A gripper's jaws are driven by racks of module 0.8 from a central pinion. Under 38 N the teeth push each rack outward with 14 N. If it gives way by the teeth's working depth of 1.6 mm, it jumps. Design the backing that prevents this: two a hand, 600 a year.

Coordinates start at the hand's centre, on the outside of its back; y points from pinion to rack. The rack's back runs at y 13.2, from z 6.4 to 10.6, and may lie 0.24 off either way. It always covers x 8.5 to 25. The hand's floor is at z 3, its side wall at y 21.5, and its lid at z 23. The jaw's carriage passes above the rack with its underside at z 10.9 and its side at y 15.35. During assembly the rack is lowered in from above. In normal running the backing should cause no drag.

The part is a safety stop, not a bearing, so it stands 0.3 behind the rack. That exceeds the 0.24 of scatter, so normally nothing rubs, and it is far less than the 1.6 at which teeth jump. Acetal is the choice for the moments when they do touch: it slides dry on metal.

The block is 16.5 long and fills the space from the floor to z 22.5 against the side wall. Its nose reaches in to y 13.5 but stops at z 10.6, 0.3 under the passing carriage. Above that it steps back to y 15.75, 0.4 clear of the carriage's side.

A 1 mm chamfer on the nose's upper edge leads the rack in as it is lowered. Four M2 threads face the side wall, two low and two high, and hold the block in place. The push goes straight into the wall behind the nose, so it can't tip the block, and the screws don't carry it. The stepped shape is milled from bar, with no tool to pay for.

The part in build123d (millimetres):

```python
"""Rack guide. Its nose stands clear behind a rack, and keeps it from jumping a tooth; the carriage passes over it."""

from build123d import *

DRILL_POINT = 0.3  # height of a 118 degree point, in diameters
MODULE = 0.8
PINION_TEETH = 20
SPINDLE_FLANGE_T = 3
HAND_W = 48
HAND_H = 25
HAND_WALL = 2.5
HAND_BACK = 3
HAND_PLATE_T = 2
HAND_FLOOR = HAND_H - HAND_PLATE_T
GUIDE_SCREWS = [(x, z) for x in (11, 19.3) for z in (5, 18.5)]
GUIDE_X, GUIDE_GAP = (8.5, 25), 0.3  # the gap behind a rack takes up the 0.24 by which it may lie off
RACK_Z = HAND_BACK + SPINDLE_FLANGE_T + 0.4
RACK_W = 6
RACK_H = 4.5
RACK_RELIEF = 0.3
RACK_PITCH_Y = MODULE * PINION_TEETH / 2
RACK_BACK = RACK_PITCH_Y - MODULE + RACK_W
CARRIAGE_W = 30.7
CARRIAGE_Z = (RACK_Z + RACK_H, HAND_FLOOR - 0.4)
DOWN = (Align.CENTER, Align.CENTER, Align.MAX)


def holes(face, points, d, depth, pointed=False):
    with Locations(face), Locations(*points):
        Cylinder(d / 2, depth, align=DOWN, mode=Mode.SUBTRACT)
        if pointed:
            with Locations((0, 0, -depth)):
                Cone(0, d / 2, DRILL_POINT * d, align=DOWN, mode=Mode.SUBTRACT)


def block(x, y, z, mode=Mode.ADD):
    with Locations((sum(x) / 2, sum(y) / 2, sum(z) / 2)):
        Box(abs(x[1] - x[0]), abs(y[1] - y[0]), abs(z[1] - z[0]), mode=mode)


def hand_side(way):
    """The long faces, each with x toward its rack guide."""
    return Plane(origin=(0, way * HAND_W / 2, 0), x_dir=(way, 0, 0), z_dir=(0, way, 0))


GUIDE_Y, GUIDE_Z = (RACK_BACK + GUIDE_GAP, HAND_W / 2 - HAND_WALL), (HAND_BACK, HAND_FLOOR - 0.5)
GUIDE_NOSE_Z, GUIDE_STEP_Y, GUIDE_LEAD_IN = CARRIAGE_Z[0] - RACK_RELIEF, CARRIAGE_W / 2 + 0.4, 1

with BuildPart() as guide:
    block(GUIDE_X, GUIDE_Y, GUIDE_Z)
    block(GUIDE_X, (GUIDE_Y[0], GUIDE_STEP_Y), (GUIDE_NOSE_Z, GUIDE_Z[1]), Mode.SUBTRACT)
    chamfer(guide.edges().group_by(Axis.Y)[0].sort_by(Axis.Z)[-1], GUIDE_LEAD_IN)
    holes(hand_side(1).offset(-HAND_WALL), [(x, -z) for x, z in GUIDE_SCREWS], 2, GUIDE_Y[1] - GUIDE_Y[0])

result = guide.part
```
